Cover for the soldered top of a circuit board in a sliding router card; 4,000 a year.

- Datum: x from the card's centre, y from its front, z from the board's top.
- M3 threads under the board: (-34.3, 172), (41, 211), (-18.5, 324.5), (-29.5, 421), (57.3, 363), (-166, 68), (-166, 205.5), (-166, 296), (-166, 380.5), (166, 306), (-57.5, 67.5).
- M3 threads under 1.5 mm spacers: (166, 58.5), (166, 200.5), (166, 383.5).
- Screw heads are 1.4 high. Soldered and threaded ends stand up to 3.1.
- Tools must reach a screw at (72, 499), and two M3 fasteners per heat sink at (-27, -26) and (27, 26) from its centre: (96, 105.5), (96, 263), (97.5, 424.5), (-99.5, 262), (-105.5, 424.5), (11, 400), (97, 195.5), (97, 350).
- Room: 355 wide, y 45 to 525, z up to 6, heads included.

The sheet must clear ends 3.1 high and stay under 6, heads included. I put its underside at 4 and its top at 5. Aluminium 5052, 1 mm thick, keeps it light.

The fixings then have to come down to the board. At ten points a tab 9 wide is cut free in a window and bent down 4 mm. Since it is free on three sides, the sheet need not stretch. The front point near the centre gets a strap, held at both ends. The three points on spacers sit in dishes 2.5 deep. All heads end below the top face, so a neighbouring card cannot catch them.

Seventeen holes of 8.7 let a socket for an M3 nut, or a thin driver, reach the heat sink fasteners and the rear screw. Lips turned down at the back stiffen that edge. The front edge runs in slants, and three 4.5 holes lie along the right side.

The outline is laser-cut, and one die forms tabs and dishes.

CAD program (FreeCAD, mm):

```python
"""Cover. x and y are as in the brief, but z = 0 lies 35 below the board's top."""

import FreeCAD as App
import Part
from FreeCAD import Vector
from math import radians, tan

M3_CLEAR = 3.4
FACE_T = 1.2
TRAY_Z = FACE_T
STANDOFF_L = 4
BOARD_T, POST_L = 2.4, 25
MAIN_Z = TRAY_Z + STANDOFF_L
MAIN_TOP = MAIN_Z + BOARD_T
PORT_Z = MAIN_TOP + POST_L
PORT_TOP = PORT_Z + BOARD_T
EDGE_X = 166
COVER_T, COVER_TOP, COVER_W, COVER_REAR, LIP_Y = 1, 40, 346, 511, 520.7
COVER_FRONT = [(-173, 78.5), (-158, 78.5), (-69, 62.5), (-46, 62.5), (47, 66.5), (158, 51), (173, 51)]
COVER_BAY, COVER_BAY_R = (47, 69), 9
COVER_LIPS, LIP_H = [(-158, -60.5), (-7, 159)], 4.5
COVER_GAP = (COVER_LIPS[0][1], -20, 505)
TABS = [(-34.3, 172), (41, 211), (-18.5, 324.5), (-29.5, 421), (57.3, 363),
        (-EDGE_X, 68), (-EDGE_X, 205.5), (-EDGE_X, 296), (-EDGE_X, 380.5), (EDGE_X, 306)]
TAB_WINDOW, TAB_W, TAB_NOSE = (16, 21), 9, 4.5
STRAP, STRAP_W, STRAP_SLOT = (-57.5, 67.5), 10, (23, 2.5)
DISH_DEPTH, DISH_W, DISH_SLOPE = 2.5, 11, 40
DISH_SCREWS = [(EDGE_X, 58.5), (EDGE_X, 200.5), (EDGE_X, 383.5)]
DISH_HOLES, DISH_HOLE_D = [(EDGE_X, 69), (EDGE_X, 139), (EDGE_X, 436)], 4.5
ACCESS_D, REAR_SCREW = 8.7, (72, 499)
UPPER_NPU = [(96, 105.5), (96, 263), (97.5, 424.5), (-99.5, 262), (-105.5, 424.5), (11, 400)]
LOWER_NPU = [(97, 195.5), (97, 350)]
SINK_SCREWS = [(-27, -26), (27, 26)]


def strip(path, t, r):
    """Section of a sheet t thick, bent along its middle line with the inner radius r.

    Returns the sharp outline and the radius that belongs to each bent corner.
    """
    points = [Vector(x, y, 0) for x, y in path]
    steps = [(b - a).normalize() for a, b in zip(points, points[1:])]
    normals = [Vector(-s.y, s.x, 0) for s in steps]
    normals = [normals[0]] + normals + [normals[-1]]
    left, right, corners = [], [], []
    for p, a, b in zip(points, normals, normals[1:]):
        shift = (a + b) * (t / 2 / (1 + a.dot(b)))
        one, other = p + shift, p - shift
        left.append(one)
        right.append(other)
        turn = a.cross(b).z
        if abs(turn) > 1e-6:
            inner, outer = (one, other) if turn > 0 else (other, one)
            corners += [(inner, r), (outer, r + t)]
    return left + right[::-1], corners


def sink_screws(chips):
    return [(x + dx, y + dy) for x, y in chips for dx, dy in SINK_SCREWS]


COVER_MID, TAB_MID = COVER_TOP - COVER_T / 2, PORT_TOP + COVER_T / 2
TAB_PATH = [(TAB_WINDOW[1] / 2, COVER_MID), (9, COVER_MID), (5, TAB_MID), (-TAB_NOSE, TAB_MID)]
STRAP_PATH = [(-STRAP_SLOT[0] / 2, COVER_MID), (-10.3, COVER_MID), (-4.8, TAB_MID), (4.8, TAB_MID), (10.3, COVER_MID), (STRAP_SLOT[0] / 2, COVER_MID)]
LIP_PATH = [(COVER_REAR, COVER_MID), (LIP_Y - COVER_T / 2, COVER_MID), (LIP_Y - COVER_T / 2, COVER_TOP - LIP_H)]
COVER_SCREWS = TABS + [STRAP] + DISH_SCREWS
ACCESS = sink_screws(UPPER_NPU + LOWER_NPU) + [REAR_SCREW]


def dish_outline(y, z, width, grow):
    dx, dy = (DISH_W + 20) / 2 - 5, width / 2 - 5
    arcs = []
    for i, (cx, cy) in enumerate([(dx, dy), (-dx, dy), (-dx, -dy), (dx, -dy)]):
        centre = Vector(EDGE_X + 10 + cx, y + cy, z)
        arcs.append(Part.makeCircle(5 + grow, centre, Vector(0, 0, 1), 90 * i, 90 * (i + 1)))
    edges = []
    for arc, following in zip(arcs, arcs[1:] + arcs[:1]):
        start = arc.valueAt(arc.LastParameter)
        end = following.valueAt(following.FirstParameter)
        edges += [arc, Part.makeLine(start, end)]
    return Part.Wire(edges)


def cover_face(upper):
    """Slab under the upper or the lower face of the cover, with the dishes at its right edge."""
    t = COVER_T
    top, grow, root, rim = (COVER_TOP, 0.5, 2 * t, 3 * t) if upper else (COVER_TOP - t, 0.5 + t * tan(radians(DISH_SLOPE / 2)), 3 * t, 2 * t)
    flare = DISH_DEPTH / tan(radians(DISH_SLOPE))
    slab = Part.makeBox(420, 560, 10, Vector(-210, 0, top - 10))
    for y, width in [(DISH_HOLES[0][1] - 14, DISH_W + 28)] + [(y, DISH_W) for _, y in DISH_SCREWS[1:] + DISH_HOLES[1:]]:
        floor = dish_outline(y, top - DISH_DEPTH, width, grow)
        mouth = dish_outline(y, top, width, grow + flare)
        slab = slab.cut(Part.makeLoft([floor, mouth], True, True))
    for z, r in ((top - DISH_DEPTH, root), (top, rim)):
        edges = [e for e in slab.Edges
                 if 150 < e.CenterOfMass.x < 205 and abs(e.CenterOfMass.z - z) < 0.01]
        slab = slab.makeFillet(r, edges)
    return slab


def cover_plan():
    x = COVER_W / 2
    depth = 5
    z = COVER_TOP - depth
    outline = [Vector(px, py, z) for px, py in COVER_FRONT + [(x, COVER_REAR), (-x, COVER_REAR)]]
    plan = Part.Face(Part.makePolygon(outline + outline[:1])).extrude(Vector(0, 0, depth))

    openings = [
        Part.makeCylinder(COVER_BAY_R, depth, Vector(COVER_BAY[0], COVER_BAY[1], z)),
        Part.makeBox(COVER_GAP[1] - COVER_GAP[0], 10, depth, Vector(COVER_GAP[0], COVER_GAP[2], z)),
    ]
    w, h = TAB_WINDOW
    openings += [Part.makeBox(w, h, depth, Vector(px - w / 2, py - h / 2, z)) for px, py in TABS]
    slot_rear = STRAP[1] + STRAP_W / 2 + STRAP_SLOT[1]
    openings.append(Part.makeBox(STRAP_SLOT[0], 20, depth, Vector(STRAP[0] - STRAP_SLOT[0] / 2, slot_rear - 20, z)))
    openings += [Part.makeCylinder(ACCESS_D / 2, depth, Vector(px, py, z)) for px, py in ACCESS]
    openings += [Part.makeCylinder(DISH_HOLE_D / 2, depth, Vector(px, py, z)) for px, py in DISH_HOLES]
    for opening in openings:
        plan = plan.cut(opening)
    return plan


def bent(path, t, r, width):
    """A bent tongue along a path in y and z, centred on x = 0."""
    outline, corners = strip(path, t, r)
    points = [Vector(-width / 2, p.x, p.y) for p in outline]
    tongue = Part.Face(Part.makePolygon(points + points[:1])).extrude(Vector(width, 0, 0))
    for p, radius in corners:
        corner = Vector(0, p.x, p.y)
        edge = min(tongue.Edges, key=lambda e: (e.CenterOfMass - corner).Length)
        tongue = tongue.makeFillet(radius, [edge])
    return tongue


t = COVER_T
cover = cover_face(True).cut(cover_face(False)).common(cover_plan())

tab = bent(TAB_PATH, t, t, TAB_W)
tongues = [tab.translated(Vector(x, y, 0)) for x, y in TABS]

strap = bent(STRAP_PATH, t, t, STRAP_W).rotated(Vector(0, 0, 0), Vector(0, 0, 1), 90)
tongues.append(strap.translated(Vector(STRAP[0], STRAP[1], 0)))

for x0, x1 in COVER_LIPS:
    tongues.append(bent(LIP_PATH, t, t, x1 - x0).translated(Vector((x0 + x1) / 2, 0, 0)))

for tongue in tongues:
    cover = cover.fuse(tongue)

for x, y in COVER_SCREWS:
    cover = cover.cut(Part.makeCylinder(M3_CLEAR / 2, 10, Vector(x, y, COVER_TOP - 9)))

result = cover.removeSplitter()
Part.show(result)
```
